In the front wall of a greenhouse robot's body is an opening for service. The part that closes it also carries the front instruments, so that they come out together.

From a datum on the wall (x across, z up):
1. The opening is 196 × 172 mm, centred at z = 2. A foam gasket goes between.
2. There is free wall 260 mm wide, and from z = −125 to 119.
3. A depth camera sits behind at (−9, 70), under a bezel with a 58 × 10 mm window; shared M3 screws stand 74 mm apart.
4. A battery gauge, body 66 × 13 mm, is put in from the front at (−9, 44), with M3 screws 78 mm apart.
5. An 80 mm fan with a filter draws air in at (0, −29); its M4 screws are on a 71.5 mm square. Fingers must stay out.

Splashes and damp. 30 a year.

Everything here is an opening in a flat face, so a laser-cut 2 mm sheet of 5052-H32, powder-coated, needs no other process.

The main outline is 238 × 194 mm. It laps the opening by 21 mm at the sides, enough for three M4 screws in each. Above and below only 9 and 13 mm are left, too little for a screw outside the opening. So an ear at the middle of each long edge carries one at z = ±108, and the gasket is pressed there as well. With the ears the plate is 238 mm high.

The camera's slot is 62 × 14 mm, 4 mm larger each way than the bezel's window, so its edge stays hidden. The gauge has 0.3 mm of play all round and holes for M3 rivet nuts. Fitted dry, neither opening would be sealed, and splashes could run past the camera and the gauge into the body. So both are bedded on a 1.5 mm bead of neutral silicone: the camera round its slot and screw holes, behind the plate, and the gauge's bezel round its opening, in front.

Air enters through three rings of four slots, 4.5 mm wide, which no finger passes. The webs between the slots keep the centre in place.

The model, in FreeCAD:

```python
"""Service plate. It is drawn flat: x is the wall's x, y is the wall's z, and the front face is z = 0."""

import math
import FreeCAD as App
import Part
from FreeCAD import Vector

CLEAR = {3: 3.4, 4: 4.5, 5: 5.5, 6: 6.6, 8: 9}  # clearance holes, by thread
RIVET_HOLE = {3: 5.1, 4: 6.1, 5: 7.1, 6: 9.1}
SHEET = 2
SERVICE_W = 238
SERVICE_H = 194
SERVICE_R = 10
EAR_R = 13
EAR_Z = 108
SERVICE_SCREWS = [(x, z) for x in (-108, 108) for z in (-77, 0, 77)] + [(0, EAR_Z), (0, -EAR_Z)]
EYE = (-9, 70)
EYE_SLOT = (58, 10)
BEZEL_SCREW = 37
GAUGE = (-9, 44)
GAUGE_BODY = (66, 13, 24)
GAUGE_SCREW = 39
FAN_Z, FAN, FAN_RINGS = -29, (80, 25, 71.5), (18, 25, 32)


def square(half):
    return [(x, y) for x in (-half, half) for y in (-half, half)]


def holes(points, d, depth):
    """Holes that go into the piece from the front face."""
    return [Part.makeCylinder(d / 2, depth, Vector(x, y, -depth)) for x, y in points]


def panel(w, h, r, depth, at=(0, 0)):
    """A rectangle with round corners, extruded back from the front face."""
    box = Part.makeBox(w, h, depth, Vector(at[0] - w / 2, at[1] - h / 2, -depth))
    corners = [e for e in box.Edges if abs(e.CenterOfMass.z + depth / 2) < 0.01]
    return box.makeFillet(r, corners)


def slot(x, y, length, width, depth, angle=90):
    """A round-ended slot that goes into the piece from the front face."""
    r = width / 2
    a = length / 2 - r
    outline = Part.Wire([
        Part.LineSegment(Vector(-a, -r, 0), Vector(a, -r, 0)).toShape(),
        Part.Arc(Vector(a, -r, 0), Vector(a + r, 0, 0), Vector(a, r, 0)).toShape(),
        Part.LineSegment(Vector(a, r, 0), Vector(-a, r, 0)).toShape(),
        Part.Arc(Vector(-a, r, 0), Vector(-a - r, 0, 0), Vector(-a, -r, 0)).toShape(),
    ])
    solid = Part.Face(outline).extrude(Vector(0, 0, -depth))
    solid.rotate(Vector(0, 0, 0), Vector(0, 0, 1), angle)
    return solid.translated(Vector(x, y, 0))


def arc_slot(r, start, end, width, depth):
    """A round-ended slot along an arc about the origin, with its angles in degrees."""
    def polar(radius, angle):
        a = math.radians(angle)
        return Vector(radius * math.cos(a), radius * math.sin(a), 0)

    inner, outer, middle = r - width / 2, r + width / 2, (start + end) / 2
    start_tip = polar(r, start) + polar(width / 2, start - 90)
    end_tip = polar(r, end) + polar(width / 2, end + 90)
    outline = Part.Wire([
        Part.Arc(polar(outer, start), polar(outer, middle), polar(outer, end)).toShape(),
        Part.Arc(polar(outer, end), end_tip, polar(inner, end)).toShape(),
        Part.Arc(polar(inner, end), polar(inner, middle), polar(inner, start)).toShape(),
        Part.Arc(polar(inner, start), start_tip, polar(outer, start)).toShape(),
    ])
    return Part.Face(outline).extrude(Vector(0, 0, -depth))


def camera_window(x, y):
    window = slot(x, y, EYE_SLOT[0] + 4, EYE_SLOT[1] + 4, SHEET, 0)
    return [window] + holes([(x - BEZEL_SCREW, y), (x + BEZEL_SCREW, y)], CLEAR[3], SHEET)


def service_blank(t):
    """What the service plate and its gasket share: the outline with two ears, and the screw holes."""
    blank = panel(SERVICE_W, SERVICE_H, SERVICE_R, t)
    blank = blank.fuse(slot(0, 0, 2 * EAR_Z + 2 * EAR_R - 4, 2 * EAR_R, t)).removeSplitter()
    corners = [
        e for e in blank.Edges
        if abs(abs(e.CenterOfMass.y) - SERVICE_H / 2) < 0.01 and abs(abs(e.CenterOfMass.x) - EAR_R) < 0.01
    ]
    blank = blank.makeFillet(8, corners)
    return blank.cut(holes(SERVICE_SCREWS, CLEAR[4], t))


def fan_grille(y, radii, width, fan, screw):
    """Rings of four slots, and the fan's screw holes."""
    cuts = holes(square(fan[2] / 2), CLEAR[screw], SHEET)
    for r in radii:
        web = math.degrees((width / 2 + 1.2) / r)
        for k in range(4):
            cuts.append(arc_slot(r, 45 + 90 * k + web, 135 + 90 * k - web, width, SHEET))
    return [c.translated(Vector(0, y, 0)) for c in cuts]


piece = service_blank(SHEET)
# Camera and gauge are bedded on neutral silicone, the camera from behind and the gauge from in front
cuts = camera_window(*EYE)
cuts.append(panel(GAUGE_BODY[0] + 0.6, GAUGE_BODY[1] + 0.6, 1, SHEET, GAUGE))
cuts += holes([(GAUGE[0] + x, GAUGE[1]) for x in (-GAUGE_SCREW, GAUGE_SCREW)], RIVET_HOLE[3], SHEET)
cuts += fan_grille(FAN_Z, FAN_RINGS, 4.5, FAN, 4)

result = piece.cut(cuts)
Part.show(result)
```
